This part closes a stator slot of a servo motor once the wires are in. Datum: the shaft's axis.

- Slot mouth: 2.5 mm wide, between tooth tips whose outer side is at radius 31.9 mm.
- Slot insulation already lines both flanks. Between its legs the room is 3.5 mm wide at radius 31.9 and 4.5 mm at 35.9. It is 106 mm long, 3 mm past the stack at each end.
- Wires of 0.9 mm press inward against the part.
- The rotor turns at radius 30.4 mm; nothing may reach it.
- It is pushed in endwise, right behind the wires.
- Up to 155 °C and 700 V; soaked in resin afterwards.
- 240,000 a year.

A flat strip would leave a gap at each edge, where a wire could touch the tooth tip. The wedge is therefore a cap: a base across the mouth and two legs that lie inside the slot's insulation and overlap it by 4 mm.

The base is 3.5 mm wide against a 2.5 mm mouth, so the wires cannot push it through toward the rotor. It rests on the tooth tips at radius 31.9 mm, 1.5 mm clear of the rotor.

The material is a laminate of PET film faced with aramid paper, 0.35 mm thick, which leaves the room inside to the copper. It comes formed hot to the cap's section, so it keeps its shape while being pushed endwise, and is cut to 106 mm as the coils go in. That is the length of the insulation it closes. Corners of 0.7 mm outside let the laminate bend without cracking. Resin fixes it; it needs no other hold.

The part in build123d (millimetres):

```python
"""Slot wedge."""

import math
from build123d import *

SHEET, SHEETS = 0.5, 200
STACK = SHEET * SHEETS
STATOR_BORE = 62
SLOTS = 24
TOOTH_W = 4.2
TOOTH_TIP = 0.9
SLOT_PITCH = 360 / SLOTS
SLOT_MOUTH = STATOR_BORE / 2 + TOOTH_TIP
LINER_T = 0.35  # polyester film faced with aramid paper, class F, for liners and wedges
WEDGE_LAP, WEDGE_R = 4, 0.7  # the wedge is a cap whose legs lie inside the liner's
HEAD_FROM = 3
LINER_L = STACK + 2 * HEAD_FROM


def slope(degrees):
    return math.tan(math.radians(degrees))


def outline(points, plane=Plane.XZ):
    """A closed outline through corners (u, v), or (u, v, radius) where they are rounded; by default a half section to revolve."""
    with BuildSketch(plane) as sketch:
        Polygon(*[p[:2] for p in points], align=None)
        for u, v, *radius in points:
            if radius:
                fillet(sketch.vertices().sort_by_distance((u, v, 0))[0], radius[0])
    return sketch.sketch


def slot_half_width(radius, inset=0.0):
    """The teeth have parallel flanks, so the slot widens outward."""
    return radius * slope(SLOT_PITCH / 2) - (TOOTH_W / 2 + inset) / math.cos(math.radians(SLOT_PITCH / 2))


def wedge_room(inset):
    """The corners of the cap that closes a slot's mouth inside the liner, or, further in, of the room in that cap."""
    base, tips, bend = SLOT_MOUTH + inset - LINER_T, SLOT_MOUTH + WEDGE_LAP, WEDGE_R + LINER_T - inset
    near, far = slot_half_width(base, inset), slot_half_width(tips, inset)
    return [(tips, far), (base, near, bend), (base, -near, bend), (tips, -far)]


with BuildPart() as wedge:
    extrude(outline(wedge_room(LINER_T), Plane.XY), LINER_L / 2, both=True)
    extrude(outline(wedge_room(2 * LINER_T), Plane.XY), STACK, both=True, mode=Mode.SUBTRACT)

result = wedge.part
```
